- Fixes an 18 mm carbon tube, 1 mm wall, to its supports in a drone's adjustable camera mount.
- Datum: the tube's axis. The support lies 12 mm from it: a flat plate at three of the seven places, the ends of two pillars about 6 mm across at the other four. M3 screws pass square to it, 13 mm to each side of the axis, through the pillars' centres.
- At two of the seven places a forked plate lies on the side away from the pillars, 9 mm from the axis; its gap is 18 mm wide.
- Where clamps stand closest, their centres are 14 mm apart along the tube.
- Worst load: a pair 14 mm apart resists 7 N m, so each is pushed or pulled along its screws with about 500 N.
- Loosened, it must let the tube slide and turn for balancing.
- 210 a year.

Adjustment is the point, so this is a slit collar: an 18 mm bore with a 1 mm slit through one side. Two M3 screws fix it, and the one that crosses the slit closes it. At 0.6 N m each pulls about 1,000 N, more than the 500 N load on the whole clamp.

I mill the outline from aluminium 8 mm thick, which leaves 6 mm between the closest pair. The foot is 34 mm long and 12 mm from the axis, with 3 mm of metal under the tube.

On the far side the ears stop at 9 mm, so the fork can lie flat on them. A round hoop of 11.5 mm radius rises through the fork's gap and keeps 2.5 mm over the tube. Fillets of 3.5 mm join hoop and ears. The bore's edges are chamfered so they do not score the carbon.

The part in build123d (millimetres):

```python
"""Tube clamp."""

from build123d import *

M3_CLEAR = 3.2
LEAD_IN = 0.3
CLAMP_SLIT = 1
TUBE_D = 18
GRIP_L, GRIP_W, GRIP_H, GRIP_EAR_H, GRIP_BOLTS = 34, 8, 12, 9, 26


def rims(part, radius, *heights):
    """The round edges of that radius at those heights."""
    return [e for e in part.edges().filter_by(GeomType.CIRCLE)
            if abs(e.radius - radius) < 1e-3 and any(abs(e.arc_center.Z - z) < 1e-3 for z in heights)]


def clamp_outline(ear):
    with BuildSketch() as outline:
        with Locations((0, GRIP_H)):
            RectangleRounded(GRIP_L, GRIP_H + ear, 1, align=(Align.CENTER, Align.MAX))
        if ear < GRIP_H:
            Circle(GRIP_H - 0.5)
            fillet([v for v in outline.vertices() if abs(v.Y + ear) < 1e-3 and abs(v.X) < GRIP_H], 3.5)
    return outline.sketch


outline = clamp_outline(GRIP_EAR_H)
bore = TUBE_D
slit = True

with BuildPart() as block:
    extrude(outline, amount=GRIP_W / 2, both=True)
    Hole(bore / 2)
    chamfer(rims(block, bore / 2, GRIP_W / 2, -GRIP_W / 2), LEAD_IN)
    with GridLocations(GRIP_BOLTS, 0, 2, 1):
        Cylinder(M3_CLEAR / 2, GRIP_L, rotation=(90, 0, 0), mode=Mode.SUBTRACT)
    if slit:
        Box(GRIP_L, CLAMP_SLIT, GRIP_W, align=(Align.MIN, Align.CENTER, Align.CENTER), mode=Mode.SUBTRACT)

result = block.part
```
